One moving platform, please, for a four-limb robot that carries 0.5 kg. It should be light, and it sets how level the tool stays.

Datum: the centre of the face toward the limbs. Four wrist blocks meet this face with 14 mm round stems, 52 mm out at 0, 90, 180 and 270°. From each stem an M5 stud stands out 18 mm and takes a nut 4.7 mm high on the far side. Two 2 mm dowels stand out 5 mm beside each stud, 4.8 mm to either side of it and square to the radius.

A tool ring lies on the far face. Its spigot, 49.9 mm in diameter, passes through the centre. Four M3 screws pass through on a 60 mm circle, at 22.5° and every 90° from there (anticlockwise, seen from the far face), and a 3 mm dowel is held in the platform at (-30, 0). A stalled drive puts up to 122 N on one wrist.

The eight small dowel holes matter most: they set the wrist blocks square, and so keep the tool level. I mill the platform from PVC sheet and cut all eight in one set-up. They are blind, 5.5 mm deep.

It is 13 mm thick, which leaves 5 mm of stud for the 4.7 mm nut. Bending is slight. Across the middle, where the bore and two stud holes leave 61 mm of width, 122 N at 52 mm gives about 3.7 MPa.

The outline is a 98 mm square with its corners toward the wrists, trimmed to a 122 mm circle. Material is thus where the studs are, with 9 mm beyond each stud's centre, and the sides between them are cut away.

The central bore is 50 and centres the tool ring. The studs get 5.5 mm holes and the M3 screws 3.4, so that neither fights the dowels. The 3 mm dowel is a press fit.

The model, in OpenSCAD:

```openscad
// Platform.

$fn = 96;

LIMBS = 4;
WRIST_R = 52;  // platform centre to each wrist
CLEAR_3 = 3.4;
CLEAR_5 = 5.5;
EDGE = 0.3;  // lead-in and edge break
DOWEL_ROOM = 0.5;
// two set each wrist block square to its radius
BLOCK_DOWEL_D = 2;
BLOCK_DOWEL_L = 10;
BLOCK_DOWEL_SPAN = 9.6;
PLATFORM_T = 13;
PLATFORM_SIDE = 98;
PLATFORM_D = 122;
SPIGOT_D = 50;
RING_PCD = 60;
RING_SCREWS = 4;
KEY_D = 3;

BLOCK_DOWELS = [-BLOCK_DOWEL_SPAN / 2, BLOCK_DOWEL_SPAN / 2];
KEY_AT = [-RING_PCD / 2, 0];

eps = 0.01;

module platform_outline() {
    intersection() {
        rotate(45) square(PLATFORM_SIDE, center = true);
        circle(d = PLATFORM_D, $fn = 360);
    }
}

module hole(d) {
    translate([0, 0, -eps]) cylinder(h = PLATFORM_T + 2 * eps, d = d);
}

// through hole with its top rim chamfered
module chamfered_hole(d, edge) {
    hole(d);
    translate([0, 0, PLATFORM_T - edge])
        cylinder(h = edge + eps, r1 = d / 2, r2 = d / 2 + edge + eps);
}

module platform() {
    difference() {
        linear_extrude(PLATFORM_T) platform_outline();

        chamfered_hole(SPIGOT_D, 2 * EDGE, $fn = 360);
        translate(KEY_AT) chamfered_hole(KEY_D, EDGE);

        for (n = [0 : RING_SCREWS - 1])
            rotate(360 / RING_SCREWS * (n + 0.25))
                translate([RING_PCD / 2, 0]) hole(CLEAR_3);

        for (n = [0 : LIMBS - 1])
            rotate(360 / LIMBS * n) translate([WRIST_R, 0]) {
                hole(CLEAR_5);
                for (y = BLOCK_DOWELS)
                    translate([0, y, -eps])
                        cylinder(h = BLOCK_DOWEL_L / 2 + DOWEL_ROOM + eps, d = BLOCK_DOWEL_D);
            }
    }
}

platform();
```
